Two steerable drive legs and their servo bolt to the transom of a boat with a 4.5 mm ABS hull. A part is needed inside to spread their loads. Datum: a point on the transom's centre line; x to port, y up the face.

- Flat available inside: 460 mm wide, from y = −32 to +34.
- Leg brackets, outside, bear from y = −26 to +18. Each has M6 bolts at x = ±184, y = −17.2 and +9.1, with 10 mm heads inside.
- Servo bracket: M5 bolts at x = 99 and 125, y = 14.1.
- An 18 mm opening for a pushrod at x = 148, y = 14.8.
- Two upright props, 10 mm wide, are bonded to its inner face at x = ±169.
- Worst load: grounding pushes one leg aft with 300 N, 124 mm below the datum.
- Damp, salty bilge air; 10 a year.

Grounding levers the bracket about its upper edge, so the lower bolt pulls up to 300 × 142 / 35 = 1.2 kN. Under a 10 mm head on a 6.6 mm hole that is 27 MPa. ABS would creep under it; aluminium does not.

One plate, 450 × 62 mm, covers nearly the whole flat. It ties both brackets and the servo together, so steering forces close within the metal instead of flexing the hull. The bolts pull it against the ABS, which keeps the bond in compression.

5052-H32 resists salt air, and 4.76 mm is a stock gauge. The plate stays flat, so the laser cuts outline and all seven holes in one pass. The pushrod opening keeps 7 mm of metal to the upper edge. The corners have a 10 mm radius.

CAD program (CadQuery, mm):

```python
"""Transom plate. Bonded over the flat of the transom, it ties both leg brackets and the servo together, and spreads a knock on a skeg.
Here x points to port, y down the face (the brief's y points up) and z aft, from the plate's inner face to the hull."""

import math
import cadquery as cq

SIDES = (1, -1)  # port, starboard
CLEAR = {3: 3.4, 4: 4.5, 5: 5.5, 6: 6.6}  # clearance holes, ISO 273 medium
WASHERS = {4: (4.3, 9, 0.8), 5: (5.3, 10, 1), 8: (8.4, 16, 1.6)}  # ISO 7089
THICK_PLATE = 4.76
TRANSOM_RAKE = 8
LEG_X = 184
BRACKET_HIGH = 142
BRACKET_BOLT_ZS = (107, 133)
TRANSOM_PLATE, TRANSOM_PLATE_Z = (450, 62), 124
BUSH_FLANGE = 1.5
TILLER_Z = BRACKET_HIGH + BUSH_FLANGE + 0.2
TILLER_SIDE = 36
ROD_END_W = 8
BALL_LIFT = ROD_END_W / 2 + WASHERS[5][2]  # a washer lies between each ball and its arm
PUSH_Z = TILLER_Z - BALL_LIFT
PUSH_X, PUSH_HOLE_D = LEG_X - TILLER_SIDE, 18
SERVO_X = PUSH_X - TILLER_SIDE
SERVO_BOLT_Z = 138
SERVO_BOLT_PITCH = 26


def transom(x, z):
    """A place on the plate, from the boat's x and height z, measured down the raked face."""
    return x, (TRANSOM_PLATE_Z - z) / math.cos(math.radians(TRANSOM_RAKE))


BRACKET_BOLTS = [transom(s * LEG_X, z) for s in SIDES for z in BRACKET_BOLT_ZS]
SERVO_BOLTS = [transom(SERVO_X + s * SERVO_BOLT_PITCH / 2, SERVO_BOLT_Z) for s in SIDES]
BELLOWS = transom(PUSH_X, PUSH_Z)

plate = (
    cq.Workplane("XY")
    .rect(*TRANSOM_PLATE)
    .extrude(THICK_PLATE)
    .edges("|Z")
    .fillet(10)
)

for places, d in ((BRACKET_BOLTS, CLEAR[6]), (SERVO_BOLTS, CLEAR[5]), ([BELLOWS], PUSH_HOLE_D)):
    holes = cq.Workplane("XY").pushPoints(places).circle(d / 2).extrude(THICK_PLATE)
    plate = plate.cut(holes)

result = plate
```
